- Fills the space between an upper and a lower lamp in the rounded nose of an underwater vehicle, to add lift.
- At least 2.5 kg of lift is wanted in sea water, down to 1,200 m.
- Measured from the nose's centre, with y aft and z up: the skin's inside has a radius of 177 mm, and a frame stands at y 43.5.
- The lamps point forward at z ±133.5 and are 52 mm across. They need 5 mm of clear water round them for cooling and for drawing them out.
- A bar, 20 mm high, crosses from side to side at z 0, between y -176.5 and -136.5.
- Across the vehicle, neighbouring blocks leave 110.5 mm.
- 40 a year, to fit port and starboard alike.

The lamps set the height. Their inner edges are at z ±107.5, so I cut the block off flat at ±99.5. That leaves 8 mm of water along each lamp, and nothing to remove when one is drawn forward.

In front the block keeps the nose's curve, 0.25 mm inside the skin, because the volume there is free lift. One slot, 23 mm high and open at the front, lets it slide sideways over the bar. Its corners have an 11 mm radius, from the cutter.

The material must keep its volume at 12.1 MPa, which calls for cast syntactic foam of 385 kg/m³. At 110 mm thick the block holds about 4.5 L and lifts 4.5 x 0.64 = 2.9 kg. The profile is the same through its thickness and symmetric about z 0, so it is routed in one setting and fits both sides.

The model, in build123d:

```python
"""Middle nose foam."""

import math
from functools import cache
from build123d import *

HEIGHT = 375
MID_Z = HEIGHT / 2
NOSE_Y = MID_Z  # centre of the round nose
SKIN_R = 185
SKIN_T = 8
INNER_R = SKIN_R - SKIN_T
BUTT_T = 3
CORNER_R = 15
NOSE_FRAME_Y = 231
BAR_T, BAR_W, BAR_Y = 20, 40, 11
TILT_Y = 120
ROTATOR_D = 70
LAMP_RISE = 133.5
LAMP_D = 52
FOAM_GAP = 0.25
FOAM_R = 11
NOSE_FOAM_TS, NOSE_LANE = (196, 110, 53.5), (198, 38, 337)  # the cables' lane: from y, between two heights
SIDES = (1, -1)  # port, starboard


def facing(origin, z_dir, x_dir=None):
    return Plane(origin=origin, x_dir=x_dir, z_dir=z_dir).location


@cache
def cutter(d, depth, blind, tap, tap_depth, countersink):
    r, mouth, run_out = d / 2, (countersink or tap or d) / 2, 0 if blind else 1
    points = [(0, -1), (mouth, -1)]
    if countersink:
        points += [(mouth, 0), (r, mouth - r)]
    if tap and tap_depth >= depth:
        r = mouth
    elif tap:
        points += [(mouth, tap_depth), (r, tap_depth)]
    points += [(r, depth + run_out), (0, depth + run_out + blind * r / math.tan(math.radians(59)))]
    with BuildPart() as part:
        with BuildSketch(Plane.XZ):
            Polygon(*points, align=None)
        revolve(axis=Axis.Z)
    return part.part


def drill(bores):
    """Cuts the holes from the piece that is being built."""
    add([facing(b.at, b.along) * cutter(b.d, b.depth, b.blind, b.tap, b.tap_depth, b.countersink) for b in bores], mode=Mode.SUBTRACT)


def window(x0, x1, y0, y1, radius=CORNER_R, sides=(1,)):
    """Cuts a rounded window from the sketch that is being drawn."""
    with Locations(*[(side * (x0 + x1) / 2, (y0 + y1) / 2) for side in sides]):
        RectangleRounded(x1 - x0, y1 - y0, radius, mode=Mode.SUBTRACT)


def nose_outline(radius, back):
    """A half round about the nose's centre, with straight sides that reach so far behind it."""
    with BuildSketch() as sketch:
        with BuildLine():
            Polyline((0, -radius), (back, -radius), (back, radius), (0, radius))
            ThreePointArc((0, radius), (-radius, 0), (0, -radius))
        make_face()
    return sketch.sketch


def between_straps(gap):
    """Trims the sketch that is being drawn about the nose's centre, so that the butt straps slide over it."""
    Rectangle(2 * HEIGHT, 2 * (INNER_R - BUTT_T - gap), mode=Mode.INTERSECT)


def nose_foam_outline(k):
    """The nose's three slices: round the rotator, between the lamps, and outboard of them."""
    with BuildSketch() as sketch:
        add(nose_outline(INNER_R - FOAM_GAP, NOSE_FRAME_Y - NOSE_Y - FOAM_GAP))
        between_straps(FOAM_GAP)
        window(-HEIGHT, BAR_Y + BAR_W + 8 - NOSE_Y, -BAR_T / 2 - 1.5, BAR_T / 2 + 1.5, FOAM_R)
        if k == 0:
            half = ROTATOR_D / 2 + 2
            window(TILT_Y - NOSE_Y - half, HEIGHT, -half, half, half - 1)
            window(NOSE_LANE[0] - NOSE_Y, HEIGHT, NOSE_LANE[1] - MID_Z, NOSE_LANE[2] - MID_Z, FOAM_R)
        if k == 1:
            with Locations(*[(0, level * (LAMP_RISE - LAMP_D / 2 - 8 + HEIGHT / 2)) for level in SIDES]):
                Rectangle(2 * HEIGHT, HEIGHT, mode=Mode.SUBTRACT)
    return sketch.sketch


outline = nose_foam_outline(1)
plane = Plane.YZ
thickness = NOSE_FOAM_TS[1]
bores = ()

with BuildPart() as part:
    extrude(plane * outline, thickness, dir=plane.z_dir)
    if bores:
        drill(bores)

result = part.part
```
